For the actuator that lifts a person out of a wheelchair: the gear on its motor shaft.
- Motor: 160 rpm, 2.5 N m, shaft 8 mm with a 2 x 2 x 10 mm key.
- It drives a spur gear of module 1.25 with 32 teeth, 20 degrees, 12 mm wide, at 37.5 mm centres. That gear's screw should turn at about 140 rpm.
- The housing leaves a round room of 39 mm diameter, 15.7 mm long.
- Greased for life in a closed block. Runs both ways, under load each time, for some tens of lifts a day.
- A worn gear means opening the whole actuator, so it should outlast the hire life.
- 300 a year.

The centres fix the tooth count: 2 × 37.5/1.25 = 60 teeth for the pair, less 32, leaves 28. The screw then turns at 160 × 28/32 = 140 rpm, as asked. Across its tips the gear measures 37.5 mm, so it clears the housing by 0.75 mm all round.

At a pitch radius of 17.5 mm, 2.5 N m makes a tooth force of 143 N. Over 12 mm of width that is only some 30 MPa at the root, so wear decides and not strength. I hob the teeth in 16MnCr5 and case-harden them.

Hardening moves the bore, so it is ground last, to 8.03 mm, a close slide on the shaft. The keyway is broached before. The key doesn't hold the gear lengthwise, and the room would let it wander by 3.7 mm, so it is glued to the shaft with retaining compound. The teeth are 0.1 mm thinner than nominal, which keeps the pair from binding when the centres come out a little short.

The model, in CadQuery:

```python
"""Motor gear."""

import math
import cadquery as cq

GEAR_MODULE = 1.25
MOTOR_TEETH = 28
GEAR_W = 12


def polar(r, angle):
    return (r * math.cos(math.radians(angle)), r * math.sin(math.radians(angle)))


BACKLASH = 0.1


def gear_outline(teeth):
    """Involute teeth of 20 degrees; the first stands on +x."""
    pitch = GEAR_MODULE * teeth / 2
    base, root, tip = pitch * math.cos(math.radians(20)), pitch - 1.25 * GEAR_MODULE, pitch + GEAR_MODULE

    def involute(r):
        a = math.acos(min(base / r, 1))
        return math.tan(a) - a

    def flank(r):
        return math.degrees((math.pi * GEAR_MODULE / 2 - BACKLASH) / (2 * pitch) + involute(pitch) - involute(r))

    outline = cq.Workplane("XY")
    for k in range(teeth):
        angle = 360 * k / teeth
        start = polar(root, angle - flank(root))
        outline = outline.lineTo(*start) if k else outline.moveTo(*start)
        outline = (
            outline.threePointArc(polar(pitch, angle - flank(pitch)), polar(tip, angle - flank(tip)))
            .lineTo(*polar(tip, angle + flank(tip)))
            .threePointArc(polar(pitch, angle + flank(pitch)), polar(root, angle + flank(root)))
        )
    return outline.close()


MOTOR_KEY = (8.03, 2.04, 5)
teeth = MOTOR_TEETH
key = MOTOR_KEY

bore = cq.Workplane("XY").circle(key[0] / 2).extrude(GEAR_W)
keyway = cq.Workplane("XY").box(key[2], key[1], GEAR_W, centered=(False, True, False))

gear = gear_outline(teeth).extrude(GEAR_W).cut(bore).cut(keyway)

result = gear
```
